This closes and guards either end of a pallet shuttle. Datums: the steel end beam behind it, mid-width, and the rail ledge (height 0). The beam has 6.6 mm holes at ±350, height 88, and ±200, height 40. Decks behind it, 312 to 485 mm out, stand 162 mm high; the roof between them is at 141 mm, and its lip, 542 mm wide, folds down to 131 mm, 11 to 13 mm in front of the beam. In front it carries:

- a control panel, 640 x 56 x 2.3 mm with round ends, at height 88, whose stop button stands 30 mm out and whose switches reach back through the beam
- a rubber bumper 26 mm thick, at height 37
- two buffers 30 mm thick with 14 mm M8 studs, at ±420, height 32
- two M12 sensors in 51 x 37 mm holders, at ±458, height 86
- a 62 x 14 mm laser window, at height 123

The bumper must be struck before the button. The shuttle can push 2 kN against the buffers. Rail walls are 1,005 mm apart. 300 a year.

The stop button decides the depth. On a flat face it would stand 32.3 mm out, past the bumper's 26 mm. A recess 9 mm deep brings it back to 23.3 mm.

One 19 mm aluminium plate gives that recess and still leaves a 10 mm floor for the panel's threads. The full thickness beside it takes the buffers' studs, and blind M6 threads for screws through the beam, so no mounting screw shows. Folded sheet would need an added frame for all of these. At 300 a year, routing from plate needs no mould.

The plate is 975 mm wide. Two ears rise to 162 mm in front of the decks, and the middle stops at 140 mm under the roof. The recess opens upward between the ears, for the roof's lip, and has a bevelled rim. Three openings pass the lamps, the meter and the switches. Shallow pockets seat the window and the sensor holders. The buffers bear on the full thickness, with the beam behind most of their area, so their push hardly bends the plate. The front edges are rounded 3 mm.

CAD program (build123d, mm):

```python
"""End cover. One thick plate with two ears; z = 0 lies on the end beam, and heights (names in _Z) run along y from the rail ledge."""

from build123d import *

PITCH = {3: 0.5, 4: 0.7, 5: 0.8, 6: 1.0, 8: 1.25, 10: 1.5}
CORE = {3: 2.5, 4: 3.3, 5: 4.2, 6: 5.0, 8: 6.8, 10: 8.5}
FLOOR_Z = 12
COVER_W, COVER_T, EAR_Z, EAR_X, EAR_R, WAIST_X, WAIST_Z, LIP_X, LIP_Z = 975, 19.05, 162, 310, 22, 272, 140, 186, 3
RECESS, RECESS_BEVEL, COVER_EDGE_R = 9, 4, 3
PANEL_W, PANEL_H, PANEL_Z = 640, 56, 88
PANEL_SCREW_X, SMALL_SCREW_X = (-291, -110, 291), (-66, 66)
WINDOW_W, WINDOW_H, WINDOW_T, WINDOW_Z = 62, 14, 3, 123
CORNER_X = 458
CORNER_Z = 86
HOLDER_W = 52
HOLDER_H = 38
HOLDER_SUNK = 6
CORNER_HOLE_D = 12.5
BUMPER_Z = 37
BUFFER_X = 420
BUFFER_Z = 32
CONTROL_WINDOWS = [(-185, 122, 30), (0, 82, 43), (175, 170, 44)]
COVER_SCREWS = [(-350, PANEL_Z), (-200, 40), (200, 40), (350, PANEL_Z)]
RAIL_SCREW_X = (-330, -110, 110, 330)
BUMPER_LEAD_X = -90
LEAD_HOLE_D = 12  # Passes the bumper's plug, JST PH with 4 poles
DOWN = (Align.CENTER, Align.CENTER, Align.MAX)
SIDES = (-1, 1)


def outline(*corners):
    """A sketch through corners (x, y), or (x, y, radius) where the corner is rounded."""
    with BuildSketch() as sketch:
        Polygon(*[c[:2] for c in corners], align=None)
        for x, y, radius in (c for c in corners if len(c) > 2):
            fillet(sketch.vertices().sort_by_distance((x, y, 0))[0], radius)
    return sketch.sketch


def mirrored(*half):
    """The corners of a symmetric outline, from those of its right half."""
    return [*half, *[(-c[0], *c[1:]) for c in reversed(half)]]


def facing(origin, way):
    """A place on a face, with z pointing out of it."""
    return Plane(origin, z_dir=way).location


def hole(diameter, depth):
    Cylinder(diameter / 2, depth, align=DOWN, mode=Mode.SUBTRACT)


def tapped(size, depth):
    """A blind thread, drilled three pitches deeper."""
    hole(size, depth)
    hole(CORE[size], depth + 3 * PITCH[size])


def cover_outline():
    half = COVER_W / 2
    return outline(*mirrored((LIP_X - 3, LIP_Z, 4), (LIP_X + 3, FLOOR_Z, 7), (half, FLOOR_Z, 8), (half, EAR_Z, EAR_R), (EAR_X, EAR_Z, 12), (WAIST_X + 1, WAIST_Z, 7)))


def recess_outline(grow=0):
    """The panel's recess, open upward between the ears."""
    radius, x = PANEL_H / 2 + 0.5 + grow, WAIST_X + grow
    with BuildSketch() as recess:
        with Locations((0, PANEL_Z)):
            SlotCenterToCenter(PANEL_W - PANEL_H, 2 * radius)
            Rectangle(2 * x, EAR_Z - PANEL_Z, align=(Align.CENTER, Align.MIN))
        fillet([recess.vertices().sort_by_distance((side * x, PANEL_Z + radius, 0))[0] for side in SIDES], RECESS_BEVEL + 1 - grow)
    return recess.sketch


floor = COVER_T - RECESS
with BuildPart() as cover:
    extrude(cover_outline(), amount=COVER_T)
    fillet(cover.faces().sort_by(Axis.Z)[-1].edges(), COVER_EDGE_R)
    extrude(Pos(0, 0, floor) * recess_outline(), amount=RECESS - RECESS_BEVEL, mode=Mode.SUBTRACT)
    loft([Pos(0, 0, COVER_T - RECESS_BEVEL) * recess_outline(), Pos(0, 0, COVER_T) * recess_outline(RECESS_BEVEL)], ruled=True, mode=Mode.SUBTRACT)
    with BuildSketch():
        for x, width, height in CONTROL_WINDOWS:
            with Locations((x, PANEL_Z)):
                RectangleRounded(width, height, 5)
        with Locations((0, WINDOW_Z)):
            SlotOverall(WINDOW_W - 10, WINDOW_H - 5)
    extrude(amount=floor, mode=Mode.SUBTRACT)
    with BuildSketch(Plane.XY.offset(floor)):
        with Locations((0, WINDOW_Z)):
            RectangleRounded(WINDOW_W, WINDOW_H, 3.5)
    extrude(amount=-WINDOW_T, mode=Mode.SUBTRACT)
    with BuildSketch(Plane.XY.offset(COVER_T)):
        with Locations(*[(side * CORNER_X, CORNER_Z) for side in SIDES]):
            SlotOverall(HOLDER_W, HOLDER_H)
    extrude(amount=-HOLDER_SUNK, mode=Mode.SUBTRACT)
    with Locations(*[(side * CORNER_X, CORNER_Z, COVER_T) for side in SIDES]):
        hole(CORNER_HOLE_D, COVER_T)
    with Locations((BUMPER_LEAD_X, BUMPER_Z, COVER_T)):
        hole(LEAD_HOLE_D, COVER_T)
    with Locations(*[(x, PANEL_Z, COVER_T) for x in PANEL_SCREW_X], *[(side * BUFFER_X, BUFFER_Z, COVER_T) for side in SIDES]):
        hole(8, COVER_T)
    with Locations(*[(x, PANEL_Z, COVER_T) for x in SMALL_SCREW_X]):
        hole(4, COVER_T)
    with Locations(*[(x, BUMPER_Z, COVER_T) for x in RAIL_SCREW_X]):
        hole(5, COVER_T)
    with Locations(*[facing((x, z, 0), (0, 0, -1)) for x, z in COVER_SCREWS]):
        tapped(6, 13)

result = cover.part
```
